- Turned by a gloved hand to lock a centrifuge lid onto the rotor's hub; up to 2 N m as a rule, 3 or more if the seal sticks.
- Datum: lower end of the neck, height 0, locked.
- Hub: 29.95 mm column to height 10, narrowing to 29.5 at 17 and ending at 18, then a 24.7 mm core to 22. Three spiral grooves, 25 mm across their floors, split the column's upper end into ribs and take the pins. O-ring 24.5 x 1.5 on the core at 20.4.
- Tie-down nut in the hub: 15 mm diameter, rises to 31.1; its 6 mm key must reach it from above.
- Lid: 40 mm bore from 6.8 to 33.5, sealed by an O-ring 37 x 1.5 at 17. Above it a 1 mm washer, 49 mm outside.
- Ring nut M38 x 1, 6.5 high, below the lid.
- Three pins at 120°, height 11.5: shank 5.015 x 3.7, head 6.3 x 0.8, tips at radius 12.8. Up to 650 N each.
- Red; 121 °C, ethanol.
- 1,000 a year.

The pins set the material. At 650 N, acting 2.95 mm from the middle of a 3.7 mm shank, the edge of the hole bears about 35 × (1 + 6 × 2.95 / 3.7) = 200 MPa. 6061-T6 yields at about 275, and it anodises red.

It is turned from bar, neck first. The 30 mm socket has a flared mouth, so it drops over the hub and is then centred within 0.05 mm. The 39.9 mm neck pilots the lid. Both O-ring grooves lie above the pin holes and squeeze the cord by 15%. A 16.5 mm hole lets the key through and gives the raised nut room.

The grip is 47.5 mm wide and 17 high, with eight milled flutes. They stop 1 mm above the grip's lower face, which leaves a full flange to press the washer all round. The neck ends in a thread with a relief below a shoulder, against which the ring nut tightens.

The part in FreeCAD (millimetres):

```python
"""Knob."""

import math

import FreeCAD as App
import Part
from FreeCAD import Vector

EDGE = 0.5
PLAY = 0.2
HUB_D = 30
CORE_D = 24.7
PINS = 3
LOCK_AT = -86
PIN_L = 6.8
PIN_TIP_R = 12.8
SHANK_D = 5
PIN_HEAD_D = 6.3
PIN_HEAD_H = 0.8
DISH_Z = 33.5
KNOB_D, KNOB_TOP = 47.5, 51.5
LOBES, FLUTE_R, FLUTE_ROOT_R, FLUTE_ROUND, FLUTE_LEDGE = 8, 30, 21, 3, 1
CUP_D, CUP_DEPTH, WELL_D, WELL_DEPTH, KEYHOLE_D = 39.5, 8, 25, 20, 16.5
SLIP_H = 1
LID_BORE, NECK_D = 40, 39.9  # the anodising takes half of this play
SOCKET_Z, SOCKET_LEAD, SOCKET_LEAD_L, DOME_Z = 18.6, 2, 3.5, 26  # the socket is piloted on the hub's column
PIN_Z = 11.5  # the lid's boss covers the pins' heads and keeps them in
RING_NUT_H = 6.5
NECK_THREAD_D = 38
RELIEF_D = 36.6
RELIEF_W = 2
CORD, GLAND_W, SQUEEZE = 1.5, 2, 0.15
HUB_SEAL_Z = 20.4  # meets only the hub's smooth core above the ribs, for the last 2 mm
NECK_SEAL_Z = 17  # above the pin holes
KNOB_Z = DISH_Z + SLIP_H
HUB_GLAND_D = CORE_D + 2 * CORD * (1 - SQUEEZE)
NECK_GLAND_D = LID_BORE - 2 * CORD * (1 - SQUEEZE)
PIN_ANGLES = [LOCK_AT + i * 360 / PINS for i in range(PINS)]


def turned(corners):
    """A half section revolved about Z; each corner is (r, z), or (r, z, radius) if it is rounded."""
    points = [Vector(c[0], 0, c[1]) for c in corners]
    stops = []  # where the section reaches and leaves each corner, with the arc between
    for i, corner in enumerate(corners):
        p = points[i]
        if len(corner) == 2:
            stops.append((p, p, None))
            continue
        radius = corner[2]
        back = (points[i - 1] - p).normalize()
        ahead = (points[(i + 1) % len(points)] - p).normalize()
        half = back.getAngle(ahead) / 2
        inward = (back + ahead).normalize()
        start = p + back * (radius / math.tan(half))
        middle = p + inward * (radius / math.sin(half) - radius)
        end = p + ahead * (radius / math.tan(half))
        stops.append((start, end, Part.Arc(start, middle, end).toShape()))
    edges = []
    for i, (start, end, arc) in enumerate(stops):
        edges.append(Part.LineSegment(stops[i - 1][1], start).toShape())
        if arc:
            edges.append(arc)
    section = Part.Face(Part.Wire(edges))
    return section.revolve(Vector(0, 0, 0), Vector(0, 0, 1), 360)


def ring(outer, bore, height, z=0):
    base = Vector(0, 0, z)
    return Part.makeCylinder(outer / 2, height, base).cut(Part.makeCylinder(bore / 2, height, base))


def pin_place(angle):
    """The head of a locking pin in the knob; its z points at the knob's axis."""
    turn = App.Placement(Vector(0, 0, 0), App.Rotation(Vector(0, 0, 1), angle))
    return turn * App.Placement(Vector(PIN_TIP_R + PIN_L, 0, PIN_Z), App.Rotation(Vector(0, 1, 0), -90))


SOCKET_R, DOME_R = HUB_D / 2, (CORE_D + PLAY) / 2
KNOB_CUP = [(CUP_D / 2, KNOB_TOP, 0.3), (CUP_D / 2, KNOB_TOP - CUP_DEPTH, 1.5), (WELL_D / 2, KNOB_TOP - CUP_DEPTH, EDGE),
            (WELL_D / 2, KNOB_TOP - WELL_DEPTH, 2), (KEYHOLE_D / 2, KNOB_TOP - WELL_DEPTH, EDGE)]
KNOB_SOCKET = [(SOCKET_R + SOCKET_LEAD, 0), (SOCKET_R, SOCKET_LEAD_L, 3), (SOCKET_R, SOCKET_Z, 0.4), (DOME_R, SOCKET_Z, 0.4),
               (DOME_R, DOME_Z, EDGE), (KEYHOLE_D / 2, DOME_Z)]
KNOB_OUTSIDE = [(RELIEF_D / 2, 0), (NECK_THREAD_D / 2, 0.7), (NECK_THREAD_D / 2, RING_NUT_H), (NECK_D / 2, RING_NUT_H, 0.2),
                (NECK_D / 2, KNOB_Z), (KNOB_D / 2, KNOB_Z), (KNOB_D / 2, KNOB_TOP, EDGE)]

flute = turned([(0, KNOB_TOP), (FLUTE_R, KNOB_TOP), (FLUTE_R, KNOB_Z + FLUTE_LEDGE, FLUTE_ROUND), (0, KNOB_Z + FLUTE_LEDGE)])
flute = flute.translated(Vector(FLUTE_ROOT_R + FLUTE_R, 0, 0))
shank = Part.makeCylinder(SHANK_D / 2, 2 * PIN_L, Vector(0, 0, -PIN_L))
head = Part.makeCylinder((PIN_HEAD_D + PLAY) / 2, 2 * PIN_HEAD_H, Vector(0, 0, -PIN_HEAD_H))

knob = turned(KNOB_OUTSIDE + KNOB_CUP + KNOB_SOCKET[::-1])
knob = knob.cut(ring(KNOB_D, NECK_GLAND_D, GLAND_W, NECK_SEAL_Z - GLAND_W / 2))
knob = knob.cut(ring(KNOB_D, RELIEF_D, RELIEF_W, RING_NUT_H - RELIEF_W))
knob = knob.cut(ring(HUB_GLAND_D, CORE_D, GLAND_W, HUB_SEAL_Z - GLAND_W / 2))
for i in range(LOBES):
    knob = knob.cut(flute.rotated(Vector(0, 0, 0), Vector(0, 0, 1), (i + 0.5) * 360 / LOBES))
for angle in PIN_ANGLES:
    place = pin_place(angle).toMatrix()
    knob = knob.cut(shank.transformed(place))
    knob = knob.cut(head.transformed(place))

result = knob.removeSplitter()
Part.show(result)
```
